A countershaft links the two stages of a drill's gearbox and drives one of two wheels on a spindle 24.5 mm away, which takes up to 6 N m in low gear. Positions run forward from the rear face of its 7 mm wide input wheel, bore 8 mm: a 5 mm bush lies from -8.7 to -0.7, a 6 mm bush from 38.2 to 54.2, each with a shim on its inner end, 0.5 mm thick at the rear and 1 mm thick, with an 8 mm bore, at the front; the module 1 wheels have 25° spur teeth, 32 of them driven at 10 to 15.5 mm in high gear, or 40 at 28.5 to 36.5 mm in low. In high gear the larger wheel, 41.6 mm across, stands idle at 15.5 to 23.5 mm and must turn freely. It runs in grease, and 100,000 are needed a year.

The centre distance fixes the pinions at 17 and 9 teeth. Nine is few: without profile shift, 25° teeth are undercut below 12. A shift of 0.2 moves that limit to 2 × 0.8 / sin² 25° = 8.96, so nine just pass.

A 9-tooth pinion has no room for a bore, so it is cut on the shaft itself, and the larger one with it. The shaft is turned, hobbed and case hardened in 16MnCr5, then ground on the journals.

Between the pinions the idle wheel's rim comes to 3.7 mm from the shaft's centre. The neck is therefore 6.8 mm thick, with 0.3 mm to spare. In low gear it bends with an estimated 110 MPa, still to be tested, a moderate figure as long as the corners are not sharp. So the neck ends in 1 mm radii and both journals in 1.2 mm radii. The rear one hides inside the input wheel's bore.

CAD program (CadQuery, mm):

```python
"""Countershaft. z runs forward, and the input wheel's rear face lies at z = 14."""

import math
import cadquery as cq

LOW_PINION = (1, 9, 0.2, 25, 0, 0.05)
HIGH_PINION = (1, 17, 0.2, 25, 0, 0.05)
LOW_TIP = 11.3


def pitch_d(gear):
    return gear[0] * gear[1] / math.cos(math.radians(gear[4]))


HIGH_TEETH = (23, 28.8)
LOW_TEETH = (43, 51)
INPUT_Z, INPUT_W, INPUT_BORE = 14, 7, 8
FRONT_BUSH = (6, 10, 16)
REAR_BUSH_Z = 5.3
FRONT_BUSH_Z = 52.2
JOURNAL_R, NECK_R = 1.2, 1  # the countershaft's shoulders are rounded against fatigue
REAR_SHOULDER = INPUT_Z + JOURNAL_R  # its radius lies inside the input wheel, on whose face the rear shim bears
LOW_HOBBED = (LOW_TEETH[0] - NECK_R, LOW_TEETH[1] + JOURNAL_R)  # the tooth gaps run out through the radii
PRESS = 0.03


def turned(profile):
    """The solid that a profile of (diameter, z) points sweeps about z."""
    return cq.Workplane("XZ").polyline([(d / 2, z) for d, z in profile]).close().revolve(360, (0, 0, 0), (0, 1, 0))


def tip_d(gear):
    return pitch_d(gear) + 2 * gear[0] * (1 + gear[2])


def root_d(gear):
    return tip_d(gear) - 4.5 * gear[0]


def toothed(plane, gear):
    """The section of an involute gear with a tooth on +x, drawn on a workplane."""
    module, teeth, shift, pressure_angle, helix, backlash = gear
    slope = math.tan(math.radians(pressure_angle))
    angle = math.atan(slope / math.cos(math.radians(helix)))
    base, root, tip = pitch_d(gear) / 2 * math.cos(angle), root_d(gear) / 2, tip_d(gear) / 2
    half = (math.pi / 2 + 2 * shift * slope - backlash / module) / teeth + math.tan(angle) - angle

    def flank(r, tooth, way):
        roll = math.acos(min(base / r, 1))
        at = 2 * math.pi * tooth / teeth + way * (half - math.tan(roll) + roll)
        return r * math.cos(at), r * math.sin(at)

    middle = 0.6 * base + 0.4 * tip
    section = plane.moveTo(*flank(root, 0, -1))
    for k in range(teeth):
        section = (
            section.lineTo(*flank(base, k, -1))
            .threePointArc(flank(middle, k, -1), flank(tip, k, -1))
            .threePointArc(flank(tip, k, 0), flank(tip, k, 1))
            .threePointArc(flank(middle, k, 1), flank(base, k, 1))
            .lineTo(*flank(root, k, 1))
            .threePointArc(flank(root, k + 0.5, 0), flank(root, k + 1, -1))
        )
    return section.close()


COUNTERSHAFT = [(4.4, REAR_BUSH_Z + 0.2), (4.97, REAR_BUSH_Z + 0.5), (4.97, REAR_SHOULDER), (INPUT_BORE - 0.5, REAR_SHOULDER), (INPUT_BORE + PRESS, REAR_SHOULDER + 0.5), (INPUT_BORE + PRESS, INPUT_Z + INPUT_W),
                (12, INPUT_Z + INPUT_W), (12, HIGH_TEETH[0]), (tip_d(HIGH_PINION), HIGH_TEETH[0]), (tip_d(HIGH_PINION), HIGH_TEETH[1]),
                (6.8, HIGH_TEETH[1]), (6.8, LOW_TEETH[0]), (LOW_TIP, LOW_TEETH[0]), (LOW_TIP, LOW_TEETH[1]),
                (5.97, LOW_TEETH[1]), (5.97, FRONT_BUSH_Z + FRONT_BUSH[2] - 0.5), (5.4, FRONT_BUSH_Z + FRONT_BUSH[2] - 0.2)]


def shaft(profile):
    return turned([(0, profile[0][1]), *profile, (0, profile[-1][1])])


def tooth_gaps(gear, z0, z1):
    """What the hob takes away."""
    blank = cq.Workplane("XY", origin=(0, 0, z0)).circle(tip_d(gear))
    return toothed(blank, gear).extrude(z1 - z0)


part = shaft(COUNTERSHAFT)
for z, radius in ((REAR_SHOULDER, JOURNAL_R), (HIGH_TEETH[1], NECK_R), (LOW_TEETH[0], NECK_R), (LOW_TEETH[1], JOURNAL_R)):
    shoulder = part.edges("%CIRCLE").filter(lambda e: abs(e.Center().z - z) < 0.1)
    part = shoulder.sort(lambda e: e.radius())[0].fillet(radius)

result = part.cut(tooth_gaps(HIGH_PINION, *HIGH_TEETH)).cut(tooth_gaps(LOW_PINION, *LOW_HOBBED))
```
